A toothed belt drives the hollow input of a robot's forearm reducer, and this part is the driven wheel. The input's end face is the datum: it is 72 mm across outside, has a bore of 57 mm and six M3 threads on a 64.5 mm circle, 8 mm deep. A slow sleeve of 55 mm passes right through. The belt is HTD 5M, 9 mm wide, with its middle 15 mm from the datum; the motor's wheel has 32 teeth, flanges on both sides, and the speed must drop by 1.5. The room is 100 mm in diameter and ends 32 mm from the datum. Torque peaks at 3.7 N m, at up to 3,270 rpm. Yearly number: 400.

A ratio of 1.5 from 32 teeth asks for 48, which gives a rim of 48 × 5 / π − 1.14 = 75.3 mm. The belt pulls with 3.7 / 0.038 ≈ 97 N, so aluminium 6061-T6 is strong enough and keeps the fast wheel light. It is turned from tube, since most of the middle is open.

A recess of 72 mm, 2 mm deep, centres it on the input. The bore of 58 mm clears the sleeve by 1.5 mm all round. The first 11.5 mm are a plain collar of 82 mm, which bridges the distance to the belt and is its flange on that side. The other end is open, because the motor's wheel already guides the belt on both sides. The teeth are 11 mm wide for a belt of 9.

Six holes for M3 run the full length. They have about 1.5 mm of metal towards the bore and as much under the tooth grooves.

The model, in CadQuery:

```python
"""J4 pulley. z runs from the mouth of its recess to the teeth; the input's end face, the datum, lies at z = 2."""

import math
import cadquery as cq

CLEARANCE = {3: 3.4}

BELT_PITCH = 5
BELT_LINE = 0.57
GROOVE_WIDTH, GROOVE_DEPTH = 3.2, 2.15


def pulley_rim(teeth):
    return teeth * BELT_PITCH / math.pi - 2 * BELT_LINE


def pulley_grooves(teeth, z):
    """The round-bottomed grooves of a toothed pulley, cut upwards from height z."""
    return (
        cq.Workplane("XY", origin=(0, 0, z))
        .polarArray(pulley_rim(teeth) / 2 - GROOVE_DEPTH + 2.5, 0, 360, teeth)
        .slot2D(5, GROOVE_WIDTH)
        .extrude(TOOTH_WIDTH)
    )


J4_TEETH = (32, 48)
J4_INPUT_D = 72
TOOTH_WIDTH = 11
teeth, bore, hub, length = J4_TEETH[1], 58, 82, 22.5
rim = round(pulley_rim(teeth), 2)

profile = [
    (hub / 2 - 0.5, 0),
    (hub / 2, 0.5),
    (hub / 2, length - TOOTH_WIDTH),
    (rim / 2, length - TOOTH_WIDTH),
    (rim / 2, length),
    (bore / 2, length),
    (bore / 2, 2),
    (J4_INPUT_D / 2, 2),
    (J4_INPUT_D / 2, 0.5),
    (J4_INPUT_D / 2 + 0.5, 0),
]
wheel = cq.Workplane("XZ").polyline(profile).close().revolve(360, (0, 0), (0, 1))

# Clearance holes through a wall
holes = (
    cq.Workplane("XY", origin=(0, 0, length))
    .polarArray(64.5 / 2, 0, 360, 6)
    .circle(CLEARANCE[3] / 2)
    .extrude(-(length - 2))
)

result = wheel.cut(pulley_grooves(teeth, length - TOOTH_WIDTH)).cut(holes)
```
